This part joins a gear motor to the end of a worm housing on a water monitor. The housing's round face, 60 mm across, has four M4 threads on a 51 mm circle at 45°, and a 34.9 × 29 mm spacer ring ends flush in it, pushing outward with up to 2.9 kN of worm thrust. The motor is 42 mm across, with a 25 mm pilot, four M4 threads on a 35 mm circle on the axes, and 6 N m. A square case, 72 mm inside, slips over the motor and is held by two M5 screws through opposite walls, 6 mm from the housing's face. Two are used per monitor, 120 a year, outdoors under spray.

Thrust matters more here than the motor's 6 N m. The plate closes the housing and backs the spacer ring, so four M4 screws share 2.9 kN, about 720 N each.

It is laser-cut from 12 mm 6061 aluminium, then drilled and tapped. The thickness comes from the edges: each M5 thread for the case sits at mid-height with 3.5 mm of metal on both sides. The outline is 71.4 mm square, so the case slides on with 0.3 mm all round and is located by the plate.

The motor is screwed on first, from the housing side. Those heads are countersunk, because they lie right over the ring and the housing's face. The outer screws then go in beside the motor, where their 7 mm heads clear its body by 1 mm. A 25.4 mm bore takes the pilot.

The plate's shape alone doesn't keep the spray out: the 0.3 mm gap round it leads into the case, and a dry joint of metal on metal would let water into the housing. So the plate is bedded on the housing's face in liquid gasket, and screwed down while that is wet. A bead of silicone sealant round the plate's edges, thicker at the rounded corners where the gap is wider, fills the gap as the case slides on. To reach the motor later, the silicone is cut with a thin blade, and renewed when the case goes back.

CAD program (CadQuery, mm):

```python
"""Motor plate."""

import cadquery as cq

PITCH = {3: 0.5, 4: 0.7, 5: 0.8, 6: 1, 8: 1.25, 10: 1.5, 12: 1.75, 16: 2}
CLEAR = {3: 3.4, 4: 4.5, 5: 5.5, 6: 6.6, 8: 9, 10: 11, 12: 13.5, 16: 17.5}
BARREL_PCD = 51
CASE = 80
CASE_WALL = 4
MOTOR_PLATE_T = 12


def tap(d, depth):
    """Blind tapped hole, with the tap drill's run-out and point; its mouth is at the origin, facing +Y."""
    pitch = PITCH[d]
    core = d - pitch
    drilled = depth + 2 * pitch
    return (
        cq.Workplane("XY")
        .polyline([
            (0, -drilled - 0.3 * core),
            (core / 2, -drilled),
            (core / 2, -depth),
            (d / 2, -depth),
            (d / 2, 0),
            (0, 0),
        ])
        .close()
        .revolve(360, (0, 0, 0), (0, 1, 0))
    )


size = CASE - 2 * CASE_WALL - 0.6  # silicone sealant fills the gap to the case
plate = (
    cq.Workplane("XY")
    .box(size, size, MOTOR_PLATE_T, centered=(True, True, False))
    .edges("|Z").fillet(6)
    .faces(">Z").workplane(origin=(0, 0, MOTOR_PLATE_T))
    .hole(2 * 12.7)
    .faces(">Z").workplane(origin=(0, 0, MOTOR_PLATE_T))
    .polarArray(BARREL_PCD / 2, 45, 360, 4)
    .hole(CLEAR[4])
    .faces("<Z").workplane(origin=(0, 0, 0))
    .polarArray(35 / 2, 0, 360, 4)
    .cskHole(CLEAR[4], 9, 90)
)

side_hole = tap(5, 8).translate((0, size / 2, MOTOR_PLATE_T / 2))
plate = plate.cut(side_hole).cut(side_hole.mirror("XZ"))

result = plate
```
